Design the clean-water tank of a scrubbing robot: 30 L or more, running empty to within a few spoonfuls.

Measure x outward from the machine's centre plane, y rearward from the tank's middle, z up from the shelf.

- A second tank fills the other side of the centre plane. A 16 mm hose runs down between the two, on the centre plane at y = −150.
- It rests on two rails at x = 55 and 155, falling 1.5° rearward, 13.2 mm high at y = −195 and 3 mm at y = 195.
- End frames stand at y = ±217.5, with thin foam. The side frame starts at x = 228 and leans inward 5.7°, with 4 mm rubber pads squeezed to 3.2 mm.
- Cables cross above z = 484, except round the filler.
- Filler: 120 mm outside, at x = 88, y = 0, top at z = 536. A rubber cap covers it down to z = 522; a seal reaches up to z = 517. A strainer basket, 108 mm across, hangs in it and has a 16 mm wide lug at the rear.
- Outlet: 16 mm hole at x = 186, y = 176. Level switch: 22 mm hole in the rear wall, x = 95, z = 30.

A pump draws 1 L/min. 1,500 a year; keep tooling cheap.

Cheap tooling and a closed shape with a neck lead to rotational moulding in HDPE, with 5 mm walls. The neck is moulded shut and cut open afterwards, and the fittings' holes are drilled. No tool shapes the neck's inside, and a wall moulded this way can come out 20% thick: the 110 mm bore would then be 108 mm, and the basket would jam. So the bore is routed to 110 mm, down the whole neck, when the neck is cut open.

The body is 426 mm long. It is 225 mm wide at shelf level and leans with the side frame to 178 mm at its top, z = 475. Inside that is about 191 × 416 × 457 mm, or 36 L; flutes and tunnels leave some 34 L. The floor follows the rails, so water runs to the outlet.

The pads are chosen to suit each tank. Rotational moulding holds the width to about 1%, or 2 mm, and 4 mm pads take up only 0.8 mm: with these alone, a wide tank would jam in the side frame, and a narrow one would be loose. The gap for the pads can run from 1.2 to 5.2 mm, so each tank is measured where the pads bear, and gets pads about a quarter thicker than its own gap. The side frame's designer is asked for pads from 1.5 to 6.5 mm thick, in steps of 0.5 mm; the nearest step is always thicker than the gap. The model below is of the tank alone.

Flat walls this long would bulge under nearly half a metre of water. Two upright flutes, 14 mm deep, stiffen each long wall, and four tunnels tie the walls together. The front flute of the inner wall also lets the hose past.

A 2.5 mm air hole in the neck at z = 519.5 lies between seal and cap. At 1 L/min it costs only about 20 Pa. A notch 18 mm wide and 6 mm deep takes the basket's lug.

The part in FreeCAD (millimetres):

```python
"""Clean tank. The notch at the back of the neck takes the basket's lug.

The tank lies toward -x and is drawn on its own sloping underside, z = 0. The constants count z from the floor,
440 mm under the shelf, and y from the drive axle, 82 mm behind the tank's middle;
only TANK_RIB_Y and PROP_Y count y from the tank's middle.
"""

import math
import FreeCAD as App
import Part
from FreeCAD import Vector

SIDES = (1, -1)  # left, right
REAR = Vector(0, 1, 0)
SHELF_Z = 440
TANK_Y, TANK_LONG, TANK_TOP, TANK_GAP, TANK_WIDE, TANK_LEAN = -82, 426, 915, 0.1, 225, 5.7
TANK_WALL, TANK_RIB_Y, FLUTE_D, FLUTE_DEEP, FLUTE_BLEND = 5, (-150, 150), 60, 14, 8
PROP_Y, PROP_Z, PROP_D, PROP_DRAFT, PROP_BLEND = (-68, 68), (605, 760), 30, 3, 8  # four moulded tunnels tie the long walls together
TANK_SLOPE = 1.5
RUNNER_LOW = 3
RUNNER_LONG = 390
TANK_BACK = TANK_Y + TANK_LONG / 2
NECK_X, NECK_D, NECK_TOP, NECK_NOTCH = 88, 120, 976, (18, 6)  # the neck's bore is routed to 110, so that a thick wall can't jam the basket
AIR_HOLE, AIR_HOLE_Z = 2.5, 959.5  # lets air into the clean tank, above the neck's seal
EMPTY_SWITCH = (-95, 470)
OUTLET = (186, 94)
OUTLET_D = 16
SWITCH_HOLE = 22


def tan(degrees):
    return math.tan(math.radians(degrees))


def peg(d, start, way, length, draft=0):
    """A cylinder from a point along a direction; with draft it widens on the way."""
    if draft:
        return Part.makeCone(d / 2, d / 2 + length * tan(draft), length, start, way)
    return Part.makeCylinder(d / 2, length, start, way)


def tank_side(z):
    """x of the tanks' leaning outer walls."""
    return TANK_GAP + TANK_WIDE - (z - SHELF_Z) * tan(TANK_LEAN)


def tank_floor(y):
    """z of the tanks' undersides."""
    return SHELF_Z + RUNNER_LOW + (TANK_Y + RUNNER_LONG / 2 - y) * tan(TANK_SLOPE)


def tank_body(inset):
    """Without its neck: the left tank about the middle of its length, as it stands; the right one is its mirror image."""
    top, off = TANK_TOP - inset, FLUTE_D / 2 - FLUTE_DEEP
    end = TANK_LONG / 2 - inset
    section = Part.makePolygon([
        Vector(TANK_GAP + inset, -end, SHELF_Z),
        Vector(tank_side(SHELF_Z) - inset, -end, SHELF_Z),
        Vector(tank_side(top) - inset, -end, top),
        Vector(TANK_GAP + inset, -end, top),
        Vector(TANK_GAP + inset, -end, SHELF_Z),
    ])
    body = Part.Face(section).extrude(Vector(0, 2 * end, 0))

    # the sloping underside
    rise = inset / math.cos(math.radians(TANK_SLOPE))
    below = Part.makePolygon([
        Vector(-10, -TANK_LONG, SHELF_Z - 50),
        Vector(-10, TANK_LONG, SHELF_Z - 50),
        Vector(-10, TANK_LONG, tank_floor(TANK_Y + TANK_LONG) + rise),
        Vector(-10, -TANK_LONG, tank_floor(TANK_Y - TANK_LONG) + rise),
        Vector(-10, -TANK_LONG, SHELF_Z - 50),
    ])
    body = body.cut(Part.Face(below).extrude(Vector(TANK_WIDE + 50, 0, 0)))

    body = body.makeFillet(16 - inset, [e for e in body.Edges if e.BoundBox.YLength > TANK_LONG / 2])
    body = body.makeFillet(15 - inset, [e for e in body.Edges if abs(abs(e.CenterOfMass.y) - end) < 0.01])

    flutes = []  # flutes stiffen the long walls
    lean = Vector(-tan(TANK_LEAN), 0, 1).normalize()
    for y in TANK_RIB_Y:
        flutes.append(peg(FLUTE_D + 2 * inset, Vector(TANK_GAP - off, y, SHELF_Z + 500), Vector(0, 0, -1), 520))
        flutes.append(peg(FLUTE_D + 2 * inset, Vector(tank_side(SHELF_Z) + off, y, SHELF_Z) - lean * 20, lean, 520))
    body = body.cut(flutes)
    upright = [e for e in body.Edges
               if e.BoundBox.ZLength > 300 and abs(e.CenterOfMass.y) < TANK_RIB_Y[-1] + FLUTE_D / 2]
    body = body.makeFillet(FLUTE_BLEND - inset, upright)

    body = body.cut([peg(PROP_D + 2 * inset, Vector(NECK_X, y, z), Vector(s, 0, 0), TANK_WIDE, PROP_DRAFT)
                     for y in PROP_Y for z in PROP_Z for s in SIDES])
    mouths = [e for e in body.Edges
              if not e.Degenerated and isinstance(e.Curve, (Part.Circle, Part.Ellipse))
              and abs(abs(e.Curve.Center.y) - PROP_Y[-1]) < 1 and abs(e.Curve.Center.x - NECK_X) > 1]
    return body.makeFillet(PROP_BLEND - inset, mouths)


def clean_body(inset, dome=0):
    top, r, root = TANK_TOP - inset, NECK_D / 2 - inset, 6 + inset
    foot = NECK_X + NECK_D / 2 + 6
    bend = root * math.sqrt(0.5)
    outline = Part.makePolygon([
        Vector(NECK_X + r, 0, TANK_TOP + 6),
        Vector(NECK_X + r, 0, NECK_TOP + dome),
        Vector(NECK_X, 0, NECK_TOP + dome),
        Vector(NECK_X, 0, top - 1),
        Vector(foot, 0, top - 1),
        Vector(foot, 0, top),
    ])
    flare = Part.Arc(Vector(foot, 0, top),
                     Vector(foot - bend, 0, TANK_TOP + 6 - bend),
                     Vector(NECK_X + r, 0, TANK_TOP + 6)).toShape()
    profile = Part.Face(Part.Wire(outline.Edges + [flare]))
    neck = profile.revolve(Vector(NECK_X, 0, 0), Vector(0, 0, 1), 360)
    body = tank_body(inset).fuse(neck).removeSplitter()
    return body.mirror(Vector(0, 0, 0), Vector(1, 0, 0))


# point on the wall, direction out of the tank, diameter
CLEAN_HOLES = [
    (Vector(-OUTLET[0], OUTLET[1], tank_floor(OUTLET[1])), Vector(0, -tan(TANK_SLOPE), -1).normalize(), OUTLET_D),
    (Vector(EMPTY_SWITCH[0], TANK_BACK, EMPTY_SWITCH[1]), REAR, SWITCH_HOLE),
    (Vector(-NECK_X - NECK_D / 2, TANK_Y, AIR_HOLE_Z), Vector(-1, 0, 0), AIR_HOLE),
]
TANK_SEAT = App.Placement(Vector(0, TANK_Y, tank_floor(TANK_Y)), App.Rotation(Vector(1, 0, 0), -TANK_SLOPE))

wide, deep = NECK_NOTCH

tank = clean_body(0).cut(clean_body(TANK_WALL, 1))
tank = tank.cut(Part.makeBox(wide, NECK_D, deep + 1, Vector(-NECK_X - wide / 2, 0, NECK_TOP - deep)))
tank = tank.translated(Vector(0, TANK_Y, 0))
tank = tank.cut([peg(d, point + out, out * -1, TANK_WALL + 1.2) for point, out, d in CLEAN_HOLES])

# from the tank as it stands to its own frame, in which its underside is z = 0
result = tank.transformed(TANK_SEAT.inverse().toMatrix())
Part.show(result)
```
